On top of a driverless truck stands a small housing for two cameras. This part is its upright wall at the sides and rear; a separate plate closes the front. 300 a year, indoors, touched by hands.

Measured from x = 0 at the truck's load face (forwards positive), the centre line and the floor:

- Foot plate below: top face at z = 963.
- Lid above: underside at z = 1,026. Its outline is 322 mm wide from x = -187 to -129 and 256 mm wide from there forwards; the wall's outside follows it.
- Front plate: rear face at x = -57.
- Rear camera: its front stands at x = -178. Its three lenses lie in a field 76 mm wide and 12 mm high, centred at y = 0, z = 992. A clear pane will cover the opening from inside.
- Load: an occasional push by hand.

With only a hand's push to resist, 2 mm DC01 is stiff enough at 63 mm high. It folds cleanly to an inside radius of 2 mm. I make the wall as one strip with six bends, so the only upright joints are those at the front plate. A wall in several pieces would add welds on faces that show.

The two steps in the outline are 33 mm deep. That leaves enough flat between opposite bends for an ordinary press brake tool.

The camera window is 90 × 24 mm with 6 mm corners. It leaves 7 mm beside the outer lenses and 6 mm above and below, so the wall's edge stays out of the picture even though the lenses sit 9 mm behind the outer face. The flat round it takes the pane.

The cut edges are broken by 0.3 mm, for hands and for the paint.

The part in FreeCAD (millimetres):

```python
"""Housing wall."""

import FreeCAD as App
import Part
from FreeCAD import Vector

SKIN = 2
EDGE_BREAK = 0.3  # on cut edges that a hand meets: large blanks are brushed on both sides, small pieces are tumbled
DECK_Z = 959
HOUSING_REAR, HOUSING_STEP, HOUSING_FRONT, HOUSING_TOP = -187, -129, -55, 1028
HOUSING_HALF = 161
MAST_HALF = 128
FOOT_T = 4
CAMERA_Z = 992
WINDOW = (90, 24)


def outline(corners):
    """A face with square corners (point, radius)."""
    points = [p for p, radius in corners]
    bends = []
    for i, (p, radius) in enumerate(corners):
        back = (points[i - 1] - p).normalize()
        ahead = (points[(i + 1) % len(points)] - p).normalize()
        centre = p + (back + ahead) * radius
        middle = centre - (back + ahead).normalize() * radius
        bends.append((p + back * radius, middle, p + ahead * radius, radius))
    edges = []
    for i, (start, middle, end, radius) in enumerate(bends):
        if radius:
            edges.append(Part.Arc(start, middle, end).toShape())
        edges.append(Part.LineSegment(end, bends[(i + 1) % len(bends)][0]).toShape())
    return Part.Face(Part.Wire(edges))


def make_housing_wall(edge_break=EDGE_BREAK):
    bottom = DECK_Z + FOOT_T
    height = HOUSING_TOP - SKIN - bottom
    front = HOUSING_FRONT - SKIN

    # the bent sheet: inside radii are SKIN, outside radii 2 * SKIN
    outer = [(front, MAST_HALF, 0), (HOUSING_STEP, MAST_HALF, SKIN),
             (HOUSING_STEP, HOUSING_HALF, 2 * SKIN), (HOUSING_REAR, HOUSING_HALF, 2 * SKIN)]
    inner = [(front, MAST_HALF - SKIN, 0), (HOUSING_STEP - SKIN, MAST_HALF - SKIN, 2 * SKIN),
             (HOUSING_STEP - SKIN, HOUSING_HALF - SKIN, SKIN), (HOUSING_REAR + SKIN, HOUSING_HALF - SKIN, SKIN)]
    section = [*outer, *((x, -y, r) for x, y, r in outer[::-1]),
               *((x, -y, r) for x, y, r in inner), *inner[::-1]]
    wall = outline([(Vector(x, y, bottom), r) for x, y, r in section]).extrude(Vector(0, 0, height))

    # camera window
    w, h = WINDOW[0] / 2, WINDOW[1] / 2
    window = outline([(Vector(HOUSING_REAR, y, CAMERA_Z + z), 6) for y, z in ((-w, -h), (w, -h), (w, h), (-w, h))])
    wall = wall.cut(window.extrude(Vector(SKIN, 0, 0))).removeSplitter()

    if edge_break:
        # both rims of the sheet, without the edges across its thickness and the upright bend lines
        rims = []
        for e in wall.Edges:
            across = abs(e.Length - SKIN) < 1e-4
            bend_line = abs(e.Length - height) < 1e-4 and e.CenterOfMass.x < front - 1e-4
            if not across and not bend_line:
                rims.append(e)
        wall = wall.makeChamfer(edge_break, rims)
    return wall


result = make_housing_wall()
Part.show(result)
```
